- This shaft carries a joint motor's magnet ring and drives the gear's input; a brake acts on its other end.
- Datum: z along the axis, from gear to brake.
- Gear input hub: bore 12 mm, z 32 to 43, with a 3 mm keyway.
- Ball bearings 15 × 24 × 5: z 45–50 and 65–70. Their inner rings need shoulders on the sides that face each other.
- Magnet ring: bore 44, outside 55, z 51 to 63; bonded, and slid on from the gear end. It turns inside a 56 mm stator bore.
- Fixed bearing bosses end at z = 50 and begin again at z = 65.
- Brake hub: bore 12 mm, z 72.5 to 79.5, with a 3 mm keyway. A sensor ring with a 10 mm bore sits above it and keeps it in place.
- A separate 4 mm rod passes along the axis. Its bush, 5.5 × 6 mm, presses into the brake end at z = 83.5.
- 1.1 Nm peak at up to 3,120 rpm.
- Quantity: 400 a year.

Two bearing seats, two hub seats and a sensor seat must run true together. I turn the shaft from C45 with stock on the seats, then grind them between centres. The program draws the bearing seats and keyseats at nominal size: grind the bearing seats to 15 k5 (+0.001 to +0.009 mm) and mill the keyseats to 3 P9, so that inner rings and keys sit tight.

A 43.9 mm drum fills the magnet ring and leaves 0.05 mm all round for adhesive. A 47 mm rim, 1 mm thick, locates the ring axially and still passes the 56 mm stator bore. Shoulders of 17.5 mm meet only the bearings' inner rings.

The bore is 5.3 mm, so the 4 mm rod has 0.65 mm of air all round. It opens to 5.5 mm for the bush. The keyseats are 1.8 mm deep, which leaves at least 1.45 mm of steel above the bore. Each key carries only 1.1 Nm / 6 mm = 183 N.

Eight 9 mm holes through the drum cut its mass and inertia. About 2.5 mm of steel remains between them and outside them.

CAD program (FreeCAD, mm):

```python
"""Rotor shaft."""

import FreeCAD as App
import Part
from FreeCAD import Vector
from math import cos, radians, sin

PILOT_PLAY, BOND_GAP, PRESS = 0.04, 0.1, 0.03
BALL_BORE = 15
BALL_W = 5
BALL_Z = (45, 65)
ROTOR_BORE = 44
ROTOR_Z = (51, 63)
SHAFT_Z = (32, 83.5)
SHAFT_END_D = 12
SHAFT_BORE = 5.3
INPUT_TOP = 43
KEY_W, KEY_LENGTH, KEY_DEPTH, KEY_Z = 3, 6, 1.8, (37.5, 76)  # keys DIN 6885
BRAKE_HUB_Z = (72.5, 79.5)
ROD_BUSH_D = 5.5
ROD_BUSH_H = 6
POLE_RING_BORE = 10
POLE_SEAT_D = POLE_RING_BORE + 0.015  # ground to n5
UP = Vector(0, 0, 1)


def polar(r, angle):
    return r * cos(radians(angle)), r * sin(radians(angle))


def circle_of(pcd, angles, z):
    """Points on a bolt circle: a number of them, or at the given angles."""
    angles = [360 * k / angles for k in range(angles)] if isinstance(angles, int) else angles
    return [Vector(*polar(pcd / 2, a), z) for a in angles]


ROTOR_SHAFT_HOLES = [Part.makeCylinder(9 / 2, BALL_Z[1] - 1 - ROTOR_Z[0], p, UP)
                     for p in circle_of(30, 8, ROTOR_Z[0])]  # they lighten the rotor


def half_section(points):
    return Part.Face(Part.makePolygon(points + [points[0]]))


def stepped(outside, inside, edge):
    """The (r, z) outline of a turned piece from its steps (d, from, to), with every outer corner chamfered."""
    corners = [Vector(d / 2, 0, z) for d, *ends in outside for z in ends]
    corners += [Vector(d / 2, 0, z) for d, *ends in inside for z in ends][::-1]
    points = []
    for k, here in enumerate(corners):
        back, ahead = corners[k - 1] - here, corners[(k + 1) % len(corners)] - here
        size = min(edge, 0.3 * back.Length, 0.3 * ahead.Length)
        if back.cross(ahead).y > 0:
            points += [here + way * (size / way.Length) for way in (back, ahead)]
        else:
            points.append(here)
    return points


def key_slot(z):
    x, r, h = SHAFT_END_D / 2 - KEY_DEPTH, KEY_W / 2, (KEY_LENGTH - KEY_W) / 2
    a, b = Vector(x, r, z - h), Vector(x, r, z + h)
    c, d = Vector(x, -r, z + h), Vector(x, -r, z - h)
    outline = [Part.LineSegment(a, b), Part.Arc(b, Vector(x, 0, z + h + r), c),
               Part.LineSegment(c, d), Part.Arc(d, Vector(x, 0, z - h - r), a)]
    return Part.Face(Part.Wire([e.toShape() for e in outline])).extrude(Vector(KEY_W, 0, 0))


SHAFT_STEPS = [(SHAFT_END_D + PRESS, SHAFT_Z[0], INPUT_TOP), (BALL_BORE, INPUT_TOP, BALL_Z[0] + BALL_W), (BALL_BORE + 2.5, BALL_Z[0] + BALL_W, ROTOR_Z[0]),
               (ROTOR_BORE - BOND_GAP, *ROTOR_Z), (ROTOR_BORE + 3, ROTOR_Z[1], BALL_Z[1] - 1), (BALL_BORE + 2.5, BALL_Z[1] - 1, BALL_Z[1]),
               (BALL_BORE, BALL_Z[1], BRAKE_HUB_Z[0]), (SHAFT_END_D - PILOT_PLAY, *BRAKE_HUB_Z), (POLE_SEAT_D, BRAKE_HUB_Z[1], SHAFT_Z[1])]
SHAFT_BORES = [(SHAFT_BORE, SHAFT_Z[0], SHAFT_Z[1] - ROD_BUSH_H), (ROD_BUSH_D, SHAFT_Z[1] - ROD_BUSH_H, SHAFT_Z[1])]

shaft = half_section(stepped(SHAFT_STEPS, SHAFT_BORES, 0.3)).revolve(Vector(0, 0, 0), UP, 360)
shaft = shaft.cut([key_slot(z) for z in KEY_Z])
shaft = shaft.cut(ROTOR_SHAFT_HOLES)

result = shaft
Part.show(result)
```
